- Holds a drone's rotor in its motor: it clamps the lower bearing's inner ring to the shaft and takes the propeller's pull.
- Datum: underside of that inner ring, z = 0, up toward the propeller.
- Inner ring: 15 mm bore, 20.4 mm across its face. The bearing's seal and outer ring, outside that, stand still.
- Shaft end: at z 0.6, with an M5 thread 10 mm deep.
- Below: a fixed cover at z -5, with a ring of 28 mm bore rising round the space.
- Pull: 300 N, besides the screw's preload.
- Turns at 3,700 rpm in either direction, in damp air and spray.
- 4,000 a year.

This is a thick washer that must touch the inner ring and nothing else. At 20 mm across it stays inside the ring's 20.4 mm face, so it cannot rub on the seal. Less its 0.3 mm chamfer, it bears on a band from 15 to 19.4 mm: 300 N / 119 mm² = 2.5 MPa from the pull alone. The screw's preload adds far more: with about 4 kN, usual for a stainless M5, it is 4,300 N / 119 mm² = 36 MPa, still well below the 190 MPa at which soft 303 yields.

Only 5 mm is free below the bearing. The plate is 4 mm thick and its M5 screw is countersunk to 11.3 mm, so that the head lies flush and about 1 mm stays clear of the cover. Above the 2.9 mm countersink, 1.1 mm of plain 5.5 mm hole remains. An M5 x 12 screw then has 7.4 mm in the shaft.

Stainless 303 resists the damp and cuts cleanly. The piece is turned from bar and parted off, and the bearing face is finished last.

CAD program (CadQuery, mm):

```python
"""Retainer, drawn the other way up from the brief: its countersunk face is at z = 0, its bearing face at z = -4."""

import cadquery as cq

CLEARANCE = {2.5: 2.7, 3: 3.4, 4: 4.5, 5: 5.5}
SUNK_HEAD = {5: 11.3}  # countersink for ISO 10642
RETAINER_D = 20
RETAINER_T = 4

retainer = (
    cq.Workplane("XY")
    .circle(RETAINER_D / 2)
    .extrude(-RETAINER_T)
    .edges("%CIRCLE")
    .chamfer(0.3)
    .faces(">Z")
    .workplane(origin=(0, 0, 0))
    .cskHole(CLEARANCE[5], SUNK_HEAD[5], 90)
)

result = retainer
```
